- Holds a servo motor beside a module and lets it move to tighten a toothed belt.
- Datum: driven shaft's axis, on the face against module and motor; x towards the motor, z away from that face.
- Module: M5 threads at (±32, ±20); 4 mm dowels at (±44, 0), standing out 9; a round bearing housing, 46 mm, standing out 10.7.
- Motor: axis at x = 91.4, to move 3 mm in and 6 out. Spigot 50 × 3; M5 screws on a 70 mm circle reach z = 9.
- They enter a steel nut plate, 6 thick and 59.5 square over its ears, its outer edge 25 from the motor's axis between them. An M3 jack screw pulls it outward at half its thickness.
- A belt cover seats on the far face, with M4 at (−45, ±28) and (126.5, ±12). Beyond x = 121 nothing may stand above it.
- Motor: 1.7 kg at 3 g, centre 60 mm behind its flange.
- 300 a year.

The nut plate slides in under the cover's seat, so it has to lie inside this plate's thickness. In 10 mm I mill a pocket 6.3 deep for the 6 mm nut plate, which leaves a 3.7 mm floor. The motor's flange and the nut plate clamp that floor between them, and the 3 mm spigot fits within it.

The spigot runs in a slot 50.1 mm wide, which guides the motor straight, and the four screws run in 5.5 mm slots. All allow the same 9 mm of travel. Between the nut plate's ears 9.1 mm of solid wall remains at the outer edge, and the jack screw bears on it through a 3.4 mm hole.

The plate reaches from x = −51 to 132 and is 70 mm high, so the cover's screws find metal at both ends. A 46.5 mm hole clears the bearing housing. Two 4.02 mm dowel holes set the plate's place, and the M5 heads are sunk 5.5 mm.

Pocket, slots and holes at several depths make this a milled part, in 6061-T6. The motor's 50 N at 60 mm is only 3 N m.

CAD program (CadQuery, mm):

```python
"""Motor plate. The face against the module and the motor is z = 0."""

import math
import cadquery as cq

THREAD_PITCH = {2: 0.4, 3: 0.5, 4: 0.7, 5: 0.8}
CLEARANCE = {2: 2.4, 3: 3.4, 4: 4.5, 5: 5.5}
COUNTERBORE = {2: 4.2, 4: 8, 5: 9.5}
RUN_OUT = 2  # pitches of drilled hole under a thread
POINT_ANGLE = 140
LEAD_IN = 0.3
EDGE = 0.4
SLIP = 0.02  # a hole that a bought pin, rod or ring slides into is this much larger
DOWEL_D = 4
M5_SINK = 5.5


def mirrored(*points):
    """Each point and its twin across the middle."""
    return [(side * x, y) for x, y in points for side in (1, -1)]


WIDTH = 102
BELOW = 35
BOSS = 14
BOSS_X = WIDTH / 2 - BOSS / 2
BODY_DOWELS = mirrored((BOSS_X, 0))
HOUSING_D = 46
BELT_PITCH = 5
BELT_TEETH = 64
CAM_TEETH, MOTOR_TEETH = 36, 18
CAM_PITCH_R, MOTOR_PITCH_R = (n * BELT_PITCH / (2 * math.pi) for n in (CAM_TEETH, MOTOR_TEETH))
SPANS = BELT_PITCH * (BELT_TEETH - (CAM_TEETH + MOTOR_TEETH) / 2)
MOTOR_OFFSET = (SPANS + math.sqrt(SPANS**2 - 8 * (CAM_PITCH_R - MOTOR_PITCH_R) ** 2)) / 4
MOTOR_PCD = 70
MOTOR_HOLE = MOTOR_PCD / 2 * math.cos(math.radians(45))
MOTOR_HOLES = mirrored((MOTOR_HOLE, MOTOR_HOLE), (MOTOR_HOLE, -MOTOR_HOLE))
MOTOR_PLATE_T = 10
COVER_END = 132
COVER_CORNER = 1
COVER_SCREWS = [(-45, 28), (-45, -28), (126.5, 12), (126.5, -12)]
COVER_THREAD = 6.7
MOTOR_PLATE_SCREWS = mirrored((32, 20), (32, -20))
SLIDE_IN, SLIDE_OUT = 3, 6  # the motor's travel, to fit and tighten the belt
SPIGOT_SLOT_W, HOUSING_HOLE_D = 50.1, HOUSING_D + 0.5
NUT_PLATE_T = 6
NUT_PLATE_EDGE = 5
NUT_PLATE_FRONT = 25
NUT_POCKET_R, NUT_POCKET_FRONT, NUT_POCKET_DEPTH = NUT_PLATE_EDGE + 0.25, NUT_PLATE_FRONT + 0.5, NUT_PLATE_T + 0.3
NUT_FLOOR = MOTOR_PLATE_T - NUT_POCKET_DEPTH
JACK_AT = NUT_FLOOR + NUT_PLATE_T / 2
JACK_WALL = COVER_END - MOTOR_OFFSET - SLIDE_OUT - NUT_POCKET_FRONT


def turned(*outline):
    """The solid of an outline of (radius, z) points turned about Z."""
    return cq.Workplane("XZ").polyline(outline).close().revolve(360, (0, 0, 0), (0, 1, 0)).val()


def point_of(d):
    """Length of a drill's point."""
    return d / 2 / math.tan(math.radians(POINT_ANGLE / 2))


def hole(d, *further):
    """A hole with a chamfered mouth; further: its outline on from there, as (radius, z)."""
    return turned((0, 0), (d / 2 + LEAD_IN, 0), (d / 2, -LEAD_IN), *further)


def through(d, thickness):
    return hole(d, (d / 2, LEAD_IN - thickness), (d / 2 + LEAD_IN, -thickness), (0, -thickness))


def blind(d, depth, drill, drilled):
    return hole(d, (d / 2, -depth), (drill / 2, -depth), (drill / 2, -drilled), (0, -drilled - point_of(drill)))


def tap_drill(m, depth):
    """Diameter and depth of the drilled hole for a thread."""
    return m - THREAD_PITCH[m], depth + RUN_OUT * THREAD_PITCH[m]


def tapped(m, depth):
    return blind(m, depth, *tap_drill(m, depth))


def counterbored(m, sink, thickness):
    return hole(COUNTERBORE[m], (COUNTERBORE[m] / 2, -sink), (CLEARANCE[m] / 2, -sink), (CLEARANCE[m] / 2, -thickness), (0, -thickness))


def holes(face, points, tool):
    """The same hole at each point of a face."""
    return face.pushPoints(points).eachpoint(lambda loc: tool.moved(loc), True)


def cover_outline():
    """Corners of the motor plate and the belt cover."""
    half = [(-WIDTH / 2, COVER_CORNER - BELOW), (COVER_CORNER - WIDTH / 2, -BELOW), (COVER_END - COVER_CORNER, -BELOW), (COVER_END, COVER_CORNER - BELOW)]
    return half + [(x, -y) for x, y in half[::-1]]


def motor_slots(points, width, z0=0):
    """Slots, from z0 up, for what lies at these points on the motor and slides on the motor plate."""
    return (
        cq.Workplane("XY", origin=(MOTOR_OFFSET + (SLIDE_OUT - SLIDE_IN) / 2, 0, z0))
        .pushPoints(points)
        .slot2D(SLIDE_IN + SLIDE_OUT + width, width)
        .extrude(MOTOR_PLATE_T - z0)
    )


def nut_pocket():
    """The nut plate's pocket, with the two slots for its ears."""
    back, front, side = MOTOR_OFFSET - SLIDE_IN - MOTOR_HOLE - NUT_POCKET_R, COVER_END - JACK_WALL, MOTOR_HOLE + NUT_POCKET_R
    return (
        cq.Workplane("XY", origin=(back, 0, NUT_FLOOR))
        .box(front - back, 2 * side, NUT_POCKET_DEPTH, centered=(False, True, False))
        .edges("|Z and <X")
        .fillet(NUT_POCKET_R)
        # the ears' slots swallow the front corners
        .edges("|Z and >X")
        .chamfer(NUT_POCKET_R)
        .union(motor_slots([(MOTOR_HOLE, MOTOR_HOLE), (MOTOR_HOLE, -MOTOR_HOLE)], 2 * NUT_POCKET_R, NUT_FLOOR))
    )


plate = (
    cq.Workplane("XY")
    .polyline(cover_outline())
    .close()
    .extrude(MOTOR_PLATE_T)
    .faces("<Z or >Z")
    .edges()
    .chamfer(EDGE)
    .cut(motor_slots([(0, 0)], SPIGOT_SLOT_W))
)
spigot_mouth = plate.faces("<Z").val().innerWires()[0]
plate = plate.newObject(spigot_mouth.Edges()).chamfer(LEAD_IN)
plate = plate.cut(motor_slots(MOTOR_HOLES, CLEARANCE[5])).cut(nut_pocket())

front = cq.Workplane("XY", origin=(0, 0, MOTOR_PLATE_T))
end = cq.Workplane("YZ", origin=(COVER_END, 0, JACK_AT))
result = (
    plate
    .cut(holes(end, [(0, 0)], hole(CLEARANCE[3], (CLEARANCE[3] / 2, -JACK_WALL), (0, -JACK_WALL))))
    .cut(holes(front, [(0, 0)], through(HOUSING_HOLE_D, MOTOR_PLATE_T)))
    .cut(holes(front, BODY_DOWELS, through(DOWEL_D + SLIP, MOTOR_PLATE_T)))
    .cut(holes(front, MOTOR_PLATE_SCREWS, counterbored(5, M5_SINK, MOTOR_PLATE_T)))
    .cut(holes(front, COVER_SCREWS, tapped(4, COVER_THREAD)))
)
```
